Two flat links, one on each side, join a sliding carriage to a fixed pin and so bend a robot's elbow. Pin to pin is 171 mm.

At the fixed end a 10 mm pin needs a plain bearing in your part. At the carriage end a 12 mm pin passes through freely; the bearing there sits in a separate cap, 5 mm thick, that lies on the link's outer face and has two 4.5 mm holes 35 mm apart. At the fixed pin you have 5.2 mm between a spacer tube and the plate that holds the pin, bearing flange included. As the arm moves, the link turns 120 degrees on the fixed pin and about 16 on the carriage's. At peak the pair carries 744 N, pushing or pulling, so count 372 N for one. Grit and drips reach it, and nobody will oil it. Four a year.

A bush flange of 0.9 mm leaves room for 4 mm of plate, and pushing is the hard case for so thin a strut. With a 10 mm shank of 6061, Euler gives π² × 69,000 × 53.3 / 171² = 1,240 N, over three times the 372 N.

The shank runs 6 mm beside the line of centres. That adds bending: 372 × 6 / 67 = 33 MPa, and 43 with the direct load. The cap's bearing also lies 4.5 mm outside the middle of the plate, which bends it the thin way: 372 × 4.5 / 26.7 = 63 MPa. Together that makes 106, still under half of the 240 at which 6061-T6 yields. The plate is laser-cut, and the pivot hole is reamed to 12 mm for a pressed flanged polymer bush that runs dry.

At the carriage end a 15 mm hole clears the pin by 1.5 mm all round, so only the cap's bearing carries it. Two M4 threads, 35 mm apart, hold the cap. Both ends widen to rounded diamonds, which put metal round the holes. The head is turned 100° to the shank.

The part in build123d (millimetres):

```python
"""Elbow link."""

import math
from build123d import *

ROD_L = 171
PIVOT_BUSH = 12
ROD_W = 10
ROD_T = 4
ROD_HEAD = (27, 17)
ROD_EYE = (21, 16)
ROD_BOLTS = 35
ROD_SET = {"shoulder": (0, 0), "elbow": (6, 100)}  # offset of a link's shank, and the angle of its head
SUB = Mode.SUBTRACT


def polar(r, angle):
    return r * math.cos(math.radians(angle)), r * math.sin(math.radians(angle))


def circle_of(diameter, count=4, start=45):
    return [polar(diameter / 2, start + 360 * k / count) for k in range(count)]


def holes(d, points):
    """Round holes in the open sketch."""
    with Locations(*points):
        Circle(d / 2, mode=SUB)


def outline(points, radius=2):
    """A plate's outline with its corners rounded."""
    with BuildSketch() as plate:
        Polygon(*points, align=None)
        fillet(plate.vertices(), radius)
    return plate.sketch


def rod(shift, turn):
    """A flat link from its fixed pin (at the origin) to the carriage."""
    diamond = lambda long, short: outline([(long, 0), (0, short), (-long, 0), (0, -short)], 5)
    with BuildPart() as link:
        with BuildSketch():
            with Locations((0, shift)):
                Rectangle(ROD_L, ROD_W, align=(Align.MIN, Align.CENTER))
            add(Rot(0, 0, 90) * diamond(*ROD_EYE))
            add(Pos(ROD_L, 0) * Rot(0, 0, turn) * diamond(*ROD_HEAD))
            holes(PIVOT_BUSH, [(0, 0)])
            holes(15, [(ROD_L, 0)])
            holes(4, [(ROD_L + x, y) for x, y in circle_of(ROD_BOLTS, 2, turn)])
        extrude(amount=ROD_T)
    return link.part


result = rod(*ROD_SET['elbow'])
```
